Five needle valves stand in a row behind the front sheet of a gas console. They need a mount of their own, so that the front sheet carries only their trim rings.

- The mount spans 534 mm between the console's steel end plates.
- Datum: the middle valve's axis, 20 mm behind the front sheet's outer face. Here the valves' shoulders seat, from the rear.
- Valve pitch 88 mm, two valves to each side of the middle one. Each body is 22 mm across, with an M12 x 1 neck pointing forward.
- A panel nut 6 mm thick clamps each neck from the front. The valve's gland nut begins 10 mm ahead of the shoulder.
- Each knob, 25 mm across, turns inside a trim ring of 26 mm bore in the front sheet.
- Load: a hand push of 50 N on the middle knob.
- Dry indoor air. 60 a year.

The push on the middle knob decides the shape. A flat strip of 44 x 2 mm would bend some 26 mm under 50 N over 534 mm. With both long edges folded back to make a channel 14 mm deep, it bends about 0.4 mm. The stress at the middle hole is 50 x 534 / 4 = 6.7 N·m on 193 mm³, or 35 MPa.

The web is 2 mm thick. With the 6 mm panel nut it takes up 8 of the 10 mm in front of the shoulder, so the gland nut can still be tightened. The flanges are 40 mm apart inside, which leaves 9 mm above and below each valve body.

A knob has only 0.5 mm of clearance in its ring. The five holes are therefore 13.5 mm for the M12 necks, and each valve can be shifted 0.75 mm to centre its knob before the nut is tightened.

DC01 sheet is cut and folded without tooling. The rail is welded to the end plates and powder coated with the console.

The model, in OpenSCAD:

```openscad
// Valve rail, drawn face up: z points to the console's front, x along the row.
// The origin is on the middle valve's axis, where its shoulder seats.

$fn = 96;

CABINET = 600;
TUBE = 30;
SPAN = CABINET - 2 * TUBE;
GAP = 1.5;
PANEL_W = SPAN - 2 * GAP;
CONSOLE_T = 1.5;
KNOB_PITCH = 88;
KNOB_X = [for (k = [-2:2]) KNOB_PITCH * k];
VALVE_RAIL_T = 2;
VALVE_RAIL_H = 44;
VALVE_RAIL_Z = -12;  // free edges of the flanges
PANEL_THREAD = 12;

eps = 0.01;

// Rectangle from y0 up to y1, with its two upper corners rounded.
module arch(w, y0, y1, r) {
    hull() {
        translate([-w / 2, y0]) square([w, y1 - r - y0]);
        for (s = [-1, 1])
            translate([s * (w / 2 - r), y1 - r]) circle(r);
    }
}

// Section of a sheet folded down at both sides; inner bend radius t.
module folded(w, y0, t) {
    difference() {
        arch(w, y0, t, 2 * t);
        arch(w - 2 * t, y0 - eps, 0, t);
    }
}

module holes(d, places, z0, z1) {
    for (p = places)
        translate([p[0], p[1], z0 - eps])
            cylinder(d = d, h = z1 - z0 + 2 * eps);
}

difference() {
    rotate([90, 0, 90])
        linear_extrude(PANEL_W - 2 * CONSOLE_T, center = true)
            folded(VALVE_RAIL_H, VALVE_RAIL_Z, VALVE_RAIL_T);
    holes(PANEL_THREAD + 1.5, [for (x = KNOB_X) [x, 0]], 0, VALVE_RAIL_T);  // play to centre each knob in its bezel
}
```
